The control column of a laboratory furnace needs its main housing, 60 a year. It stands on a welded base, carries a 30 kg hoist on top, and is 230 wide, 480 deep and 1,162 mm high. Origin amid the foot, x toward the furnace chamber on the right, z up.

Front: controllers 92 mm square at z 745, 873 and 1,001; ammeters of 36 mm at x 32, z 514, 577 and 640, each with M3 studs at (-16.5, -16.5) and (16.5, 16.5); four 19 mm buttons and, above them, a 19 mm lamp at x -26 from z 499, pitch 38.5; a screen 144 x 110 at z 375; a 30 mm buzzer at z 272.

Right: the chamber's eight M6 screws at y ±224, z 502, 702, 902 and 1,102; 32 mm cable grommets at y -180, z 572 and 1,018.

The left side opens fully for service behind a 1.5 mm cover. The rear needs a service opening.

One folded sheet makes front, right side and rear, so the instrument face and the chamber's seat are located by bends and not by welds. At 60 a year, laser and press brake need no special tools. DC01 folds, welds and takes powder coat well.

The sheet is 2 mm. Across the screen and the rear window its section is still about 1,390 mm², so 30 kg stresses it by well under 1 MPa.

The open left side ends in two 28 mm lips. They stiffen the free edges and take ten clinch nuts for the cover. The lips stand back 1.5 mm, so the cover ends flush at 230 mm.

The rear window is 140 x 1,040 mm, with ten clinch nut holes round it and about 44 mm of sheet left at each side. Chamber holes are 8 mm for M6, because positions shift across bends and welds. Two 5 mm holes below the window take earth studs.

CAD program (build123d, mm):

```python
"""Column shell."""

from build123d import *

DEPTH = 480
HALF = DEPTH / 2
COLUMN_W = 230
DECK_Z, TOP_Z = 133, 1295
CHAMBER_H = 720
SHEET, THIN, BEND_R = 2, 1.5, 2
CLEAR = {3: 3.4, 4: 4.5, 5: 5.5, 6: 6.6, 8: 9}
WIDE = {3: 4, 4: 5.5, 5: 6.5, 6: 8, 8: 10}  # across bends and welds
CLINCH_HOLE = {4: 5.4, 5: 6.4, 6: 8.7}
X = Vector(1, 0, 0)
Z = Vector(0, 0, 1)
BOTH = (-1, 1)
COLUMN_H = TOP_Z - DECK_Z
SIDE = COLUMN_W / 2
COLUMN_LIP = 28
SIDE_SCREWS = [(s * (HALF - 15), 41 + 270 * k) for s in BOTH for k in range(5)]  # y, z
REAR_WINDOW = (140, 1040)
REAR_SCREWS = [(s * 82, 260 * k) for s in BOTH for k in range(-2, 3)]
WIRE_HOLES, GROMMET_D = [(-180, 572), (-180, 1018)], 32  # y, z: heater leads, sensor leads
CONTROLLERS = [(0, 745 + 128 * k) for k in range(3)]
CONTROLLER_CUT = 92
METERS = [(32, 514 + 63 * k) for k in range(3)]
METER_CUT = 36
METER_STUDS = [(-16.5, -16.5), (16.5, 16.5)]
BUTTONS, BUTTON_D = [(-26, 499 + 38.5 * k) for k in range(5)], 19  # down, up, stop, start, lamp
SCREEN_CUT = (144, 110)
SCREEN_Z = 375
BUZZER_Z, BUZZER_D = 272, 30
FRAME_EARTHS = [(-25, -560), (25, -560)]
CHAMBER_Z = TOP_Z - CHAMBER_H / 2
COLUMN_BOLTS = [(s * (HALF - 16), z) for s in BOTH for z in (-300, -100, 100, 300)]  # y, z
UPWARD = (Align.CENTER, Align.CENTER, Align.MIN)
CUT = Mode.SUBTRACT


def rods(starts, way, d, length, mode=Mode.ADD):
    with Locations(*[Plane(start, z_dir=way) for start in starts]):
        Cylinder(d / 2, length, align=UPWARD, mode=mode)


def drill(starts, way, d, depth):
    rods(starts, way, d, depth, CUT)


def folded(path, t, r, start, end, plane=Plane.XY):
    """Sheet that lies to the left of the path, bent to the inside radius r, from start to end along the plane's normal."""
    points = [Vector(p) for p in path]
    lefts = [Z.cross(b - a).normalized() for a, b in zip(points, points[1:])]
    pairs = list(zip(lefts[:1] + lefts, lefts + lefts[-1:]))
    others = [p + (a + b) * (t / (1 + a.dot(b))) for p, (a, b) in zip(points, pairs)]
    with BuildSketch(plane.offset(start)) as section:
        Polygon(*points, *others[::-1], align=None)
        for p, q, (a, b) in list(zip(points, others, pairs))[1:-1]:
            inner, outer = (q, p) if a.cross(b).Z > 0 else (p, q)
            for corner, radius in ((inner, r), (outer, r + t)):
                fillet(section.vertices().sort_by_distance(corner)[0], radius)
    extrude(section.sketch, end - start, dir=plane.z_dir)


def around(centres, pattern):
    return [(x + u, y + v) for x, y in centres for u, v in pattern]


ON_COLUMN = CHAMBER_Z - DECK_Z  # the chamber's middle, as a height on the column


def instrument_holes():
    with Locations(*CONTROLLERS):
        Rectangle(CONTROLLER_CUT, CONTROLLER_CUT)
    with Locations(*METERS):
        Circle(METER_CUT / 2)
    with Locations(*around(METERS, METER_STUDS)):
        Circle(CLEAR[3] / 2)
    with Locations(*BUTTONS):
        Circle(BUTTON_D / 2 + 0.2)


left, lip = THIN - SIDE, HALF - COLUMN_LIP
with BuildPart() as p:
    folded([(left, -lip), (left, -HALF), (SIDE, -HALF), (SIDE, HALF), (left, HALF), (left, lip)], SHEET, BEND_R, 0, COLUMN_H)
    with BuildSketch(Plane.XZ.offset(HALF)):
        instrument_holes()
        with Locations((0, SCREEN_Z)):
            Rectangle(*SCREEN_CUT)
        with Locations((0, BUZZER_Z)):
            Circle(BUZZER_D / 2 + 0.2)
    extrude(amount=-SHEET, mode=CUT)
    with BuildSketch(Plane.XZ.offset(-HALF)):
        with Locations((0, COLUMN_H / 2)):
            RectangleRounded(*REAR_WINDOW, 6)
            with Locations(*REAR_SCREWS):
                Circle(CLINCH_HOLE[4] / 2)
            with Locations(*FRAME_EARTHS):
                Circle(5 / 2)
    extrude(amount=SHEET, mode=CUT)
    drill([(left, y, z) for y, z in SIDE_SCREWS], X, CLINCH_HOLE[4], SHEET)
    drill([(SIDE, y, ON_COLUMN + z) for y, z in COLUMN_BOLTS], -X, WIDE[6], SHEET)
    drill([(SIDE, y, z) for y, z in WIRE_HOLES], -X, GROMMET_D, SHEET)

result = p.part
```
